The moving table of an air slide carries the tooling and runs on balls over a fixed guide. Origin: table rear end, ball line, middle plane.

- Two rows of 5 mm balls, ±20 mm. The guide is 38 mm wide and 6.5 mm high above the line. With scrapers it is 86 mm long and must stay covered over 75 mm of travel plus 0.5 mm at each end.
- The body's top is 7 mm below the line. The load face may be 15 mm above it. A bracket stands 36.5 mm to one side.
- Tooling: M6 at 30.5, 90.5 and 150.5, ±15; 6 mm dowels at 90.5 and 150.5.
- Deck screws need 11 mm access at 20.5, 70.5 and 135.5.
- A front plate brings M6 screws at 6 up, ±27, entering 11.5 mm.
- A side stop brings M8 screws at 40.5 and 55.5, 7.5 up, entering 7.5 mm, a 4 mm pin at 48, 1 up, and 800 N.
- Load 9 kg.
- Only round-edged grinding wheels.
- 1,500 a year.

Cover over the guide sets the length: 86 + 75 + 1 = 162 mm, plus about 1 mm of entry ramp at each end. The table is 165.5 mm long.

Making it the rail as well saves a separate guide part, but then the whole piece must harden. It is milled from flat 420 stainless bar, vacuum hardened, then ground on its top and in both raceways. Each raceway is four plain arcs, which round-edged wheels can cut, and only two flanks touch the ball.

The section is a channel, 70 mm wide, with 14 mm walls and an 8 mm roof. The walls leave depth for the stop's M8 threads. The roof gives the tooling screws 8 mm of thread. It clears the guide by 0.5 mm, so screws must not come through. The load face is 15 mm above the ball line. The raceways open in 30 degree ramps, which let balls and scrapers enter unharmed.

CAD program (CadQuery, mm):

```python
"""Table. x runs from its rear end and z from the middle plane; y counts from the base of the body below, so the ball line is at y = 40."""

import math
import cadquery as cq

EDGE = 0.3  # broken edges
LEAD = 0.5  # lead-in chamfers
SEAL_RAMP = 30  # degrees, slope of the ramps at the raceways' ends
BODY_L = 166
MOUNT_X = (22, 72, 137)
MOUNT_SEAT_D = 11  # seats for M6 through bolts
DOWEL_D = 6
DOWEL_DEPTH = 5
DOWEL_SLOT = 7
BALL_D = 5
RACE_Y, RACE_Z = 40, 20  # the line of the loaded balls
RACE_CONTACT, RACE_PRELOAD = 45, 0.001  # four-point contact: each flank presses so far into the ball, at that angle
RACE_FLANK, RACE_LIP_EASE, RACE_ROOT_D = 20, 5, 4  # degrees that a flank spans and that a lip leans back; the root's diameter
RACE_GAP = 1  # from the ball line to the block's flank and to the table's wall
TABLE_ENTRY_D = 6.2  # the table's raceways open in ramps for balls and scrapers
PIN_D, PIN_L = 4, 12  # ISO 8752 spring pins
TABLE_L, TABLE_W, TABLE_TOP, TABLE_UNDER = 165.5, 70, 55, 34.5
TABLE_TOP_CHAMFER, TABLE_UNDER_CHAMFER = 3, 2.5
CHANNEL_W, CHANNEL_ROOF, CHANNEL_R = 2 * (RACE_Z + RACE_GAP), 47, 1
HOME_GAP = 1  # between body and end plate
TABLE_HOME = BODY_L + HOME_GAP - TABLE_L
WORK_PITCH, WORK_ROWS = 60, 30  # workpiece threads
WORK_X = [TABLE_L - 15 - k * WORK_PITCH for k in range(3)]
PLATE_T = 15
PLATE_SCREW_Y = 46
PLATE_SCREW_Z = 27
STOP_AT = 48
STOP_H = 19
STOP_SCREW_Y, STOP_SCREW_PITCH = 47.5, 15
STOP_PIN_Y = 41
STOP_SCREW_L = 16
M6_SCREW_L = 20
STOP_HEAD_SINK = 10.5
PLATE_HEAD_SINK = 6.5
SIDES = (1, -1)
THREADS = {6: (1, 5), 8: (1.25, 6.8)}  # pitch, tap drill
DRILL_POINT = 140


def thread_for(d, entered):
    """The depths for a screw that enters so far: full thread to 0.5 beyond it, 2 pitches for the tap's lead, 1.5 for chips."""
    pitch = THREADS[d][0]
    tapped = entered + 0.5 + 2 * pitch
    return {"d": d, "tapped": tapped, "depth": round(tapped + 1.5 * pitch, 1)}


def holes(places, d, depth, tapped=0, through=False, flat=False, mouth=EDGE):
    """Cutters for like holes at the points of a workplane. Depths count from that plane and leave out the drill's point."""
    profile = [(0, 0), (d / 2 + mouth, 0), (d / 2, -mouth)]
    if through:
        profile += [(d / 2, EDGE - depth), (d / 2 + EDGE, -depth), (0, -depth)]
    else:
        r = d / 2
        if tapped:  # how deep the tap's tip goes; d is then the thread's major diameter
            r = THREADS[d][1] / 2
            profile += [(d / 2, -tapped), (r, -tapped)]
        point = 0 if flat else r / math.tan(math.radians(DRILL_POINT / 2))
        profile += [(r, -depth), (0, -depth - point)]
    hole = cq.Workplane("XZ").polyline(profile).close().revolve(360, (0, 0), (0, 1)).val()
    return places.eachpoint(lambda loc: hole.moved(loc), True)


def mirrored(half):
    """A whole outline in (y, z) from its half at positive z."""
    return half + [(y, -z) for y, z in reversed(half)]


def race_arcs():
    """The arcs of a raceway's arch as (diameter, depth of centre, height of centre) from the ball line: both lips, the flanks, the root."""
    r = BALL_D / 2 - RACE_PRELOAD
    inner, outer = (math.radians(RACE_CONTACT + s * RACE_FLANK / 2) for s in (-1, 1))
    eased = outer - math.radians(RACE_LIP_EASE)
    lips = [(2 * r, r * (math.cos(outer) - math.cos(eased)), s * r * (math.sin(outer) - math.sin(eased))) for s in SIDES]
    root = r * math.cos(inner) - math.sqrt(RACE_ROOT_D ** 2 / 4 - (r * math.sin(inner)) ** 2)
    return [*lips, (2 * r, 0, 0), (RACE_ROOT_D, root, 0)]


# the table's channel, without its raceways
side = TABLE_W / 2
outline = mirrored([(TABLE_TOP, side - TABLE_TOP_CHAMFER), (TABLE_TOP - TABLE_TOP_CHAMFER, side),
                    (TABLE_UNDER + TABLE_UNDER_CHAMFER, side), (TABLE_UNDER, side - TABLE_UNDER_CHAMFER)])
channel = (
    cq.Workplane("XY")
    .box(TABLE_L, CHANNEL_ROOF, CHANNEL_W, centered=(False, False, True))
    .edges("|X and >Y")
    .fillet(CHANNEL_R)
)
table = (
    cq.Workplane("YZ")
    .polyline(outline)
    .close()
    .extrude(TABLE_L)
    .cut(channel)
    .faces("|X")
    .edges()
    .chamfer(EDGE)
)

# raceways
for d, sunk, across in race_arcs():
    table = table.cut(
        cq.Workplane("YZ")
        .pushPoints([(RACE_Y + across, s * (RACE_Z + sunk)) for s in SIDES])
        .circle(d / 2)
        .extrude(TABLE_L)
    )

# a cone into each end of both raceways
ramp = TABLE_ENTRY_D / 2 / math.tan(math.radians(SEAL_RAMP))
for x, tip in ((0, ramp), (TABLE_L, TABLE_L - ramp)):
    for s in SIDES:
        table = table.cut(
            cq.Workplane("XY", origin=(0, RACE_Y, s * RACE_Z))
            .polyline([(x, 0), (x, TABLE_ENTRY_D / 2), (tip, 0)])
            .close()
            .revolve(360, (0, 0), (1, 0))
        )

# holes; points on the top are (z, x)
top = cq.Workplane("ZX", origin=(0, TABLE_TOP, 0))
flank = cq.Workplane("XY", origin=(0, 0, TABLE_W / 2))
front = cq.Workplane("YZ", origin=(TABLE_L, 0, 0))

work_threads = holes(top.pushPoints([(s * WORK_ROWS / 2, x) for x in WORK_X for s in SIDES]), 6,
                     TABLE_TOP - CHANNEL_ROOF, through=True)
table_access = holes(top.pushPoints([(0, x - TABLE_HOME) for x in MOUNT_X]), MOUNT_SEAT_D,
                     TABLE_TOP - CHANNEL_ROOF, through=True)
stop_threads = holes(flank.pushPoints([(STOP_AT + s * STOP_SCREW_PITCH / 2, STOP_SCREW_Y) for s in SIDES]),
                     **thread_for(8, STOP_SCREW_L - STOP_H + STOP_HEAD_SINK))
table_pin = holes(flank.pushPoints([(STOP_AT, STOP_PIN_Y)]), PIN_D, PIN_L / 2)
plate_threads = holes(front.pushPoints([(PLATE_SCREW_Y, s * PLATE_SCREW_Z) for s in SIDES]),
                      **thread_for(6, M6_SCREW_L - PLATE_T + PLATE_HEAD_SINK))

table = table.cut(work_threads).cut(table_access).cut(stop_threads).cut(table_pin).cut(plate_threads)

# a locating hole and a slot along x, both chamfered
hole_x, slot_x = WORK_X[:2]
table = (
    table.cut(cq.Workplane("XZ", origin=(slot_x, TABLE_TOP, 0)).slot2D(DOWEL_SLOT, DOWEL_D).extrude(DOWEL_DEPTH))
    .edges(cq.selectors.BoxSelector((slot_x - DOWEL_SLOT, TABLE_TOP - 0.1, -DOWEL_D),
                                    (slot_x + DOWEL_SLOT, TABLE_TOP + 0.1, DOWEL_D), boundingbox=True))
    .chamfer(LEAD)
)
table = table.cut(holes(top.pushPoints([(0, hole_x)]), DOWEL_D, DOWEL_DEPTH, flat=True, mouth=LEAD))

result = table
```
